Two pins in a circuit breaker's mechanism have spare length beside the levers they carry. A loose spacer on each should take up this length, and the same piece should serve in both places.

- Both pins are 12 mm in diameter.
- First place: between a fixed steel wall and the side of a swinging lever, 5.0 mm apart. It keeps the lever in line with its cam. The lever swings 27° and must not bind; about 0.3 mm of play is wanted.
- Second place: between a crank plate and the clip that secures the pin, 5.8 mm apart. The clip is 18.5 mm across. Up to 2 mm of play does no harm here.
- Side forces are slight; the levers' main loads run through the pins.
- Dry indoor air, 10,000 operations.
- 4,000 a year.

The narrower place decides the length. At 4.7 mm the ring leaves the lever 0.3 mm of play beside the wall. In the second place the same ring leaves 1.1 mm, which is allowed there, so one part number covers both.

The bore is 12.2 mm, so the ring slides on and turns freely on the pin. Its outside is 16 mm. That gives a flat face 1.9 mm wide all round, enough for the slight side forces, and the ring is narrower than the 18.5 mm clip.

Such a ring is drilled, turned and parted from bar in one pass. Free-cutting steel keeps this quick, and strength isn't in question. Zinc plating protects it from rust.

The part in CadQuery (millimetres):

```python
"""Short spacer."""

import cadquery as cq

END_PLAY = 0.3
WALL = 6
CAM_WALL_Y = 47
PIN_D = 12
PLATE_T = 5
OUTER_PAIR = 12
LINK_GRIP = 2 * (OUTER_PAIR + PLATE_T)
SPACER_D = 16
CAM_Y = 75


def make_ring(bore, outside, length):
    """A plain ring that stands on z = 0; bore and outside are diameters."""
    return cq.Workplane("XY").circle(outside / 2).circle(bore / 2).extrude(length)


def make_short_spacer():
    return make_ring(PIN_D + 0.2, SPACER_D, CAM_Y - LINK_GRIP / 2 - CAM_WALL_Y - WALL - END_PLAY)


result = make_short_spacer()
```
